Three of these gears roll between a sun and a fixed ring in a servo gearbox, so 1,200 are needed a year.

The sun has 18 teeth and the ring 72, straight, module 1.25, 20° pressure angle. Both carry a profile shift of 0.585 modules so that the planet's centre can sit 28.8 mm from the main axis. Each mesh should have 0.05 mm of backlash, half of it taken from this gear. Inside run eighteen needles, 3 mm thick and 21.8 long, on a 14.32 mm pin, with 0.008 mm of play. Thrust washers 26 mm across stand 22.2 mm apart.

Tooth force is 1,330 N at each mesh, double in an emergency stop, and it reverses. The gear turns at about 1,600 rpm on its pin, in grease. We cannot finish flanks after hardening.

The planet must fill the gap between sun and ring: (72 − 18) / 2 = 27 teeth. Its mates carry all the profile shift, so it stays standard, 36.25 mm over the tips, with each tooth 0.025 mm thin for backlash.

Flanks that stay as hobbed must not distort in hardening. That settles 31CrMoV9, hobbed to size, tumbled and nitrided without a quench. The needles run directly in the bore, so the case there serves as their raceway, and the bore is honed afterwards to 14.32 + 2 x 3 + 0.008 = 20.328 mm.

Between that bore and the tooth roots at 30.6 mm lies a rim of 5.1 mm, deep enough for a 0.4 mm case on both sides with a tough core between. The faces are ground to 22 mm, which leaves 0.2 mm of end play between the washers. There is no hub or web: a plain ring suits both the hob and the hone.

CAD program (build123d, mm):

```python
"""Planet."""

from math import acos, cos, pi, radians, sin, tan
from build123d import *

PRESS = 0.02
EDGE = 0.5
MODULE = 1.25
PLANET_TEETH = 27
PRESSURE_ANGLE, BACKLASH, NEEDLE_PLAY = radians(20), 0.05, 0.008
PLANET_W = 22
PIN_D = 14.3
NEEDLE_D = 3
PLANET_BORE = PIN_D + PRESS + 2 * NEEDLE_D + NEEDLE_PLAY


def outside(start, *steps):
    """The contour of a stepped outside, downward from z = start; each step is (diameter, the z where it ends, its lead-in if any)."""
    return stepped(start, steps, 1)


def inside(start, *steps):
    """The same for a stepped bore."""
    return stepped(start, steps, -1)


def stepped(start, steps, side):
    """Points as (diameter, z), with a chamfer on the ends and on each standing corner that has room for one."""
    points = []
    for k, (d, end, *lead) in enumerate(steps):
        room = lambda n: EDGE * (n in (-1, len(steps)) or side * (d - steps[n][0]) > 3 and start - end > 2)
        (wide, long), foot = lead[0] if lead else [room(k - 1)] * 2, room(k + 1)
        points += [(d - 2 * side * wide, start)] * bool(wide) + [(d, start - long), (d, end + foot)] + [(d - 2 * side * foot, end)] * bool(foot)
        start = end
    return points


def inv(angle):
    return tan(angle) - angle


def tip_d(teeth, shift=0):
    return MODULE * (teeth + 2 + 2 * shift)


PLANET_OUT, PLANET_IN = outside(PLANET_W / 2, (tip_d(PLANET_TEETH), -PLANET_W / 2)), inside(PLANET_W / 2, (PLANET_BORE, -PLANET_W / 2))


def polar(r, angle):
    return r * cos(angle), r * sin(angle)


def turned(out, bore=None):
    bore = bore or [(0, out[0][1]), (0, out[-1][1])]
    with BuildSketch(Plane.XZ) as half:
        Polygon(*[(d / 2, z) for d, z in bore + out[::-1]], align=None)
    revolve(half.sketch, Axis.Z)


def flank(teeth, r, thicker, shift):
    """Half the angle that an involute tooth spans at radius r."""
    pitch_r, thickness = MODULE * teeth / 2, MODULE * (pi / 2 + 2 * shift * tan(PRESSURE_ANGLE)) + thicker
    return thickness / (2 * pitch_r) + inv(PRESSURE_ANGLE) - inv(acos(min(1, pitch_r * cos(PRESSURE_ANGLE) / r)))


def tooth_gaps(teeth, start, width, shift=0):
    """Cuts the gaps of a spur gear, with round roots; a tooth stands on +x."""
    base_r, middle = MODULE * teeth / 2 * cos(PRESSURE_ANGLE), MODULE * (teeth / 2 + shift)
    low, high = max(base_r, middle - 0.9 * MODULE), middle + 1.2 * MODULE
    side = [polar(r, pi / teeth - flank(teeth, r, -BACKLASH / 2, shift)) for r in (low + (high - low) * (k / 5) ** 1.5 for k in range(6))]
    foot = polar(middle - MODULE, pi / teeth - flank(teeth, low, -BACKLASH / 2, shift))
    with BuildSketch() as gap:
        with BuildLine():
            Spline(*side)
            Line(foot, side[0])
            mirror(about=Plane.XZ)
            ThreePointArc(foot, (middle - 1.25 * MODULE, 0), (foot[0], -foot[1]))
            Line(side[-1], (side[-1][0], -side[-1][1]))
        make_face()
    with BuildSketch(Plane.XY.offset(start)) as gaps:
        with PolarLocations(0, teeth, 180 / teeth):
            add(gap.sketch)
    extrude(gaps.sketch, width, dir=(0, 0, 1), mode=Mode.SUBTRACT)


with BuildPart() as planet:
    turned(PLANET_OUT, PLANET_IN)
    tooth_gaps(PLANET_TEETH, -PLANET_W / 2, PLANET_W)

result = planet.part
```
